A hydraulic motor sits inside the loop of a rubber track and needs a shell against stones and mud. Sizes are from the motor's axis, x forward.
- The shell is welded to an upright motor plate on one side, and to an end plate whose face is at x 230 and whose top is 100 above the axis.
- From x 30 forward, the motor plate's lower edge rises at 13 degrees, away from the shell's floor. A 4 mm mud plate, welded on that floor, shuts the gap from x 70 on; the opening before it is the drain.
- A flat 3 mm cover closes its other side.
- The motor's valve block reaches 81 from the axis, and 89 out from the motor plate. Its hose ends reach forward to x 120.
- Screw tabs for the cover, 30 long, are welded inside the shell.
- The belt's inner face passes 177 from the axis, round the back, above and below.
- It must shed mud and water, and stand knocks from stones.
- 400 a year, the same for both sides.

One strip of 5 mm S355, laser-cut and rolled, wraps the motor without a seam at the back, where stones arrive. Its outside radius is 135 mm. Inside, that leaves 49 mm round the valve block for hoses and screw tabs, and outside 42 mm to the belt.

The curve runs through 191 degrees, from the top round the back to the bottom. The lower leg then goes straight forward to the end plate. The upper leg falls at 11 degrees and meets the end plate 93 mm above the axis, 7 mm below its top edge, where there is room for a weld. Water and thin mud run down to the end plate and off over the strip's sides. Stiff mud doesn't slide on so slight a slope: it stays there, and must be washed off. So the guard misses the need to shed mud. A steeper leg won't cure that: the hoses' slot in the end plate reaches 61 mm above the axis, which allows 18 degrees at most, still too slight. The machine's manual must therefore ask for the leg to be hosed down after each day in such mud, from the machine's middle, where the gap under the belt is open.

The strip is 95 mm wide, so the cover clears the valve block by 6 mm. Its two edges are alike, so the same guard fits the other track, with its other edge on the motor plate.

CAD program (build123d, mm):

```python
"""Motor guard."""

import math
from build123d import *

def polar(r, angle):
    return r * math.cos(math.radians(angle)), r * math.sin(math.radians(angle))


SPROCKET_X = -753
FRAME_REAR = -503
END_T = 20
GUARD_R, GUARD_T, GUARD_SLOPE = 135, 5, 11
GUARD_L = FRAME_REAR - END_T - SPROCKET_X
GUARD_TOP_L = (GUARD_L - GUARD_R * math.sin(math.radians(GUARD_SLOPE))) / math.cos(math.radians(GUARD_SLOPE))
GUARD_W = 95

with BuildPart() as guard:
    with BuildSketch():
        with BuildLine():
            ends = []
            for r in (GUARD_R, GUARD_R - GUARD_T):
                start = polar(r, 90 - GUARD_SLOPE)
                ThreePointArc(start, (-r, 0), (0, -r))
                ends.append((PolarLine(start, GUARD_TOP_L, -GUARD_SLOPE) @ 1, Line((0, -r), (GUARD_L, -r)) @ 1))
            for outside, inside in zip(*ends):
                Line(outside, inside)
        make_face()
    extrude(amount=GUARD_W / 2, both=True)

result = guard.part
```
